A small electronics box on a mower's nose must stay dry in rain and under a hose, and this piece seals its flange against a flat sheet. With the datum at the flange's centre, the flange measures 150 × 58 mm with 5 mm corners, and the box's cavity opens 117.5 × 43.5 mm. Four M4 screws at x ±68, y ±20 run in 6 mm sleeves that hold flange and sheet exactly 2 mm apart. The joint stands upright and is opened now and then for service. 800 are used each year.

The sleeves fix the gap at 2 mm, so the seal must fill it with little force on a thin plastic flange. Closed-cell foam, 3 mm thick, is squeezed by a third: enough to follow both faces, yet soft enough to recover when the box is opened.

The outline follows the flange. The opening is 118 × 44 mm, a quarter of a millimetre outside the cavity's edge on each side, so no foam hangs into the box. This leaves 7 mm of seal along the long sides and 16 mm at the ends.

Holes of 6.2 mm fit closely round the sleeves. Water that creeps along a screw still meets 6.2 mm of squeezed foam before the cavity, at the opening's round corner.

Flat sheet and through-cuts suit a steel-rule die, which makes the whole piece in one stroke.

The model, in CadQuery:

```python
"""Front gasket."""

import cadquery as cq


def oblong(length, width, radius, thickness):
    """A plate with rounded corners, centred on the origin, drawn up from z = 0."""
    return (
        cq.Workplane("XY")
        .rect(length, width)
        .extrude(thickness)
        .edges("|Z")
        .fillet(radius)
    )


GASKET_T = 3
SPACER_HOLE = 6.2

# length, width, corner radius
FRONT_BOX_FACE = (120, 46, 6)
FRONT_BOX_FLANGE = (150, 58, 5)
FRONT_GASKET_OPENING = tuple(
    size - change for size, change in zip(FRONT_BOX_FACE, (2, 2, 1))
)  # the face, each side moved inward by 1


def make_front_gasket():
    return (
        oblong(*FRONT_BOX_FLANGE, GASKET_T)
        .cut(oblong(*FRONT_GASKET_OPENING, GASKET_T))
        .faces(">Z")
        .workplane(origin=(0, 0, GASKET_T))
        .rarray(136, 40, 2, 2)
        .hole(SPACER_HOLE)
    )


result = make_front_gasket()
```
